This beam joins the front and rear cross bars of a wheeled stand. A post on the rear bar holds a load that overhangs toward the front.

- The bars' facing sides are 950 mm apart. Both bars are 30 mm high and lie level with each other.
- The post puts a bending moment of 258 N m into the beam's rear end. It falls to nearly nothing at the front.
- The hook on the post is 1,880 mm above the beam. Bending of the beam may move it 15 mm forward at most.
- People step over the beam, so it must not stand above the bars.
- The stand is coated after it has been put together, and is used in room air and in vacuum. No air may stay trapped.
- Two a year.

Stiffness decides this part. I take 50 × 30 rectangular tube in S235, laid flat so that it is flush with the bars, and saw it to 950 mm for welding between them.

The hook's movement is the beam's end slope times its height. With a 4 mm wall it is 258,000 × 950 / (3 × 210,000 × 70,000) × 1,880 = 10 mm. A 2 mm wall would give about 17 and miss the limit. The stress is 258,000 / 4,670 = 55 MPa, far below yield.

Both ends get a 0.5 mm bevel round the outside for the weld. Since the bars close the tube at both ends, a 6 mm hole in the middle of the underside lets the air out, in the coating oven as well as in vacuum.

The model, in CadQuery:

```python
"""Spine tube. Both ends are bevelled for their welds. It is drawn on end: z runs from the rear bar to the front one, and -y is the underside."""

import cadquery as cq

EDGE = 0.5  # bevel round both ends, for the welds
TUBE, FLAT_TUBE = 50, 30  # hollow sections
BASE_WALL, INNER_CORNER = 4, 2
REAR_Y = 420
REAR_WIDE = 60
FRONT_Y = -600
FRONT_WIDE = 80
SPINE_LONG = REAR_Y - FRONT_Y - (REAR_WIDE + FRONT_WIDE) / 2
VENT = 6  # lets the air out of a tube that is welded shut

bore = (
    cq.Workplane("XY")
    .rect(TUBE - 2 * BASE_WALL, FLAT_TUBE - 2 * BASE_WALL)
    .extrude(SPINE_LONG)
    .edges("|Z")
    .fillet(INNER_CORNER)
)
vent = (
    cq.Workplane("XZ", origin=(0, -FLAT_TUBE / 2, SPINE_LONG / 2))
    .circle(VENT / 2)
    .extrude(-(BASE_WALL + 1))
)

spine = (
    cq.Workplane("XY")
    .rect(TUBE, FLAT_TUBE)
    .extrude(SPINE_LONG)
    .edges("|Z")
    .fillet(BASE_WALL + INNER_CORNER)
    .faces("<Z or >Z")
    .edges()
    .chamfer(EDGE)
    .cut(bore)
    .cut(vent)
)

result = spine
```
